Two of these members tie the side rails of a small powered vehicle together and carry its battery tray between them. The rails are 25 mm square steel tube, level with each other, with 295 mm between their inner faces. The tray's steel end wall, 193 mm wide, is welded to one side of the member and reaches to 4 mm below the rails' top. On top, at the member's middle, sits a battery clamp held by two M5 screws 24 mm apart, which must come out for battery changes. Two 12 mm steel posts are also welded on top, up to 130 mm from the middle, and under one of the members a 25 mm square steel post at the middle. The loaded tray weighs 27 kg and sees jolts of 3 g. Indoor use; ten a year.

The tray's jolt load is 27 × 9.81 × 3 / 2 = 397 N on each member. Taken as one force at mid-span, it makes 397 × 295 / 4 = 29 N m.

I use the rails' own section, 25 × 25 × 2 mm tube in S355. The top and bottom then lie flush with the rails, and both ends are plain square cuts, 295 mm apart, for fillet welds. At the clamp's holes the section modulus is about 990 mm³, so the stress is at most 30 MPa.

An M5 thread cut in a 2 mm wall would have only two and a half turns. So the top wall gets two 7 mm holes, 12 mm to each side of the middle, for M5 rivet nuts. They go through that wall only. Posts and tray are welded to plain faces and need no preparation. The tube is sawn, then drilled in a jig.

CAD program (build123d, mm):

```python
"""Cross tube, drawn along z from one end; its top faces +y."""

import math
from collections import namedtuple
from build123d import *

Y = Vector(0, 1, 0)
PITCH = {3: 0.5, 4: 0.7, 5: 0.8, 6: 1, 8: 1.25, 10: 1.5, 12: 1.75}  # ISO metric coarse
SINK = {3: 6.8, 5: 11.3}  # countersinks for ISO 10642 heads
Holes = namedtuple("Holes", "kind d depth along spots")
CLEAR = {3: 3.4, 4: 4.5, 5: 5.5, 6: 6.6, 8: 9}
TUBE, TUBE_WALL = 25, 2
RAIL_X = 160
CROSS_L = 2 * RAIL_X - TUBE
RIVET_NUT_D = 7
HOLD_SCREW_X = 12
CROSS_HOLES = [Holes("drill", RIVET_NUT_D, TUBE_WALL + 1, -Y, [(0, TUBE / 2, CROSS_L / 2 + side * HOLD_SCREW_X) for side in (1, -1)])]


def drill(groups):
    """Cuts groups of holes in the piece that is being built."""
    hanging = dict(align=(Align.CENTER, Align.CENTER, Align.MAX), mode=Mode.SUBTRACT)
    for kind, d, depth, along, spots in groups:
        with Locations(*[Plane(spot, z_dir=-along) for spot in spots]):
            Cylinder((CLEAR[d] if kind == "sink" else d) / 2, depth, **hanging)
            if kind == "blind tap":
                Cylinder((d - PITCH[d]) / 2, depth + 3 * PITCH[d], **hanging)
            if kind == "blind ream":
                Cylinder(round(d - 0.2, 1) / 2, depth + 0.5, **hanging)
            if kind == "sink":
                Cone(CLEAR[d] / 2, SINK[d] / 2, (SINK[d] - CLEAR[d]) / 2, **hanging)


start = 0
end = CROSS_L
holes = CROSS_HOLES
size = (TUBE, TUBE, TUBE_WALL)
mitres = (0, 0)

width, height, wall = size
with BuildPart() as tube:
    with BuildSketch(Plane.XY.offset(start - width)):
        RectangleRounded(width, height, wall + 1)
        RectangleRounded(width - 2 * wall, height - 2 * wall, 1, mode=Mode.SUBTRACT)
    extrude(amount=end - start + 2 * width)
    for z, mitre, keep in zip((start, end), mitres, (Keep.TOP, Keep.BOTTOM)):
        split(bisect_by=Plane((0, 0, z), z_dir=(-math.tan(math.radians(mitre)), 0, 1)), keep=keep)
    drill(holes)

result = tube.part
```
